A robot has 42 hinge pins, some 40 mm and some 30 mm across. One locking piece must fit them all, and it must stop each pin from turning and from creeping out.

- Each pin has a straight slot 6.8 mm wide close to the outer face of its plate. The slot's floor lies 14 mm from the axis on 40 mm pins and 9 mm on 30 mm pins.
- Beside each pin are two M10 threads, 56 mm apart, in plate at least 10 mm thick. Their line lies 29.4 mm from the axis of 40 mm pins and 24.4 mm from that of 30 mm pins.
- A sticking bush can twist a pin with about 170 N·m.
- It must come off with one spanner, outdoors, after years in mud.
- 1,260 a year.

For both pin sizes the threads lie 15.4 mm from the slot's floor. A plain rectangle 30 mm wide, bolted on its centre line, therefore reaches into either slot and stops 0.4 mm short of its floor. One flat piece serves all.

Thickness is 6 mm, which slides into the 6.8 mm slot. An M10 × 16 bolt then has 10 mm left, exactly the thread that the thinnest plate offers.

If a bush sticks, the slot's corner pushes about 14 mm off centre: 170/0.014 gives 12 kN. The nearer bolt takes three quarters of it, 9 kN, or about 155 MPa in shear. A bolt of class 8.8 yields in shear at about 370 MPa, so the bolts must be of that class. On the side of its hole the bolt presses with 9 kN on 10 × 6 mm, 150 MPa, and S355 plate is ample for that.

The length of 84 mm leaves 14 mm beyond each bolt's centre, and holes of 11 mm take up tolerance between threads and slot. The shape needs only a laser. It nests well between larger cuttings, so 1,260 a year cost little more than the cutting time.

CAD program (CadQuery, mm):

```python
"""Keeper."""

import cadquery as cq

SIDES = (-1, 1)
CLEAR = {3: 3.4, 4: 4.5, 5: 5.5, 6: 6.6, 8: 9, 10: 11, 12: 13.5, 16: 17.5}  # ISO 273 medium
KEEPER_L, KEEPER_W, KEEPER_T, KEEPER_PITCH = 84, 30, 6, 56  # axle holder after DIN 15058

result = (
    cq.Workplane("XY")
    .box(KEEPER_W, KEEPER_L, KEEPER_T, centered=(True, True, False))
    .edges("|Z")
    .fillet(5)
    .faces(">Z")
    .workplane(origin=(0, 0, KEEPER_T))
    .pushPoints([(0, s * KEEPER_PITCH / 2) for s in SIDES])
    .hole(CLEAR[10])
)
```
